Three bars, 450 a year, run across a laser cutting table and carry the thin deck plates that close its ends. Take the centre of the bar's top face as datum.

The deck lies on that face. It has 5.5 mm holes for M5 screws at 150 and 700 mm either side of centre, in a row 29 mm from the centreline on the side away from the table. The bed's cross member is 100 mm wide, with rounded edges, and its top lies 100 mm below the datum. For two of the bars its centreline lies 52 mm towards the table; for the third it is straight below.

Folded side strips leave 1,558 mm between them, and on the first two bars the table frame begins 52.5 mm from the centreline. Tools and sheet corners put up to 300 N on a deck. Sparks and dust reach the bar, and the deck must come off again for cleaning.

The deck has to stand 100 mm above the cross member, so a 100 × 100 hollow section of S235 bridges the height without packing. Sawn to 1,554 mm, it leaves 2 mm at each side strip.

Its width does two jobs. The offset bars still lap 48 mm over the cross member for welding, and the screw row at 29 mm stays on the flat, inside the 10 mm corner radius. A 300 N load is small for a bar that is carried along its whole length.

The 5 mm wall is chosen for the threads: an M5 screw gets a full diameter of engagement, with no weld nuts inside a closed tube. The four holes are drilled and tapped after the bar is welded into the bed, so welding cannot pull them out of line with the deck. Paint then covers the outside.

CAD program (build123d, mm):

```python
"""Cross border. The origin is the middle of the section, 50 mm below the datum; +Y points away from the table."""

from build123d import *

CROSS_TOP = 690
CROSS_BORDER = (100, 100, 5)
BRACKET = 3
GRATE_W = 1554
BORDER_TOP = CROSS_TOP + CROSS_BORDER[1]
UP = (0, 0, 1)
THREAD_PITCH = {3: 0.5, 4: 0.7, 5: 0.8, 6: 1, 8: 1.25, 10: 1.5, 12: 1, 14: 1, 16: 1.5, 22: 1.5, 24: 3}


def seats(way, xs, ys, zs):
    """A grid of places that look along way."""
    xs, ys, zs = (v if isinstance(v, (list, tuple)) else [v] for v in (xs, ys, zs))
    return [Plane((x, y, z), z_dir=way).location for x in xs for y in ys for z in zs]


def on(frames, places):
    return [frame * place for frame in (frames if isinstance(frames, list) else [frames]) for place in places]


DECK_SEATS = seats(UP, (-700, -150, 150, 700), 29, BORDER_TOP + BRACKET)
CUT = Mode.SUBTRACT
UNDER_FACE = (Align.CENTER, Align.CENTER, Align.MAX)


def tube(plane, size, length):
    """A hollow section to EN 10219, as far to each side of the plane."""
    w, h, wall = size
    with BuildSketch(plane) as section:
        RectangleRounded(w, h, 2 * wall)
        RectangleRounded(w - 2 * wall, h - 2 * wall, wall, mode=CUT)
    extrude(section.sketch, length / 2, both=True)


def drill(places, d, depth):
    with Locations(*places):
        Cylinder(d / 2, depth, align=UNDER_FACE, mode=CUT)


def tap(places, thread, depth, blind=False):
    """Depth counts from the screw's seat; a blind hole is drilled three pitches further."""
    drill(places, thread, depth)
    if blind:
        drill(places, round(thread - THREAD_PITCH[thread], 1), depth + 3 * THREAD_PITCH[thread])


with BuildPart() as part:
    tube(Plane.YZ, CROSS_BORDER, GRATE_W)
    tap(on(Pos(0, 0, CROSS_BORDER[1] / 2 - BORDER_TOP), DECK_SEATS), 5, 10)

result = part.part
```
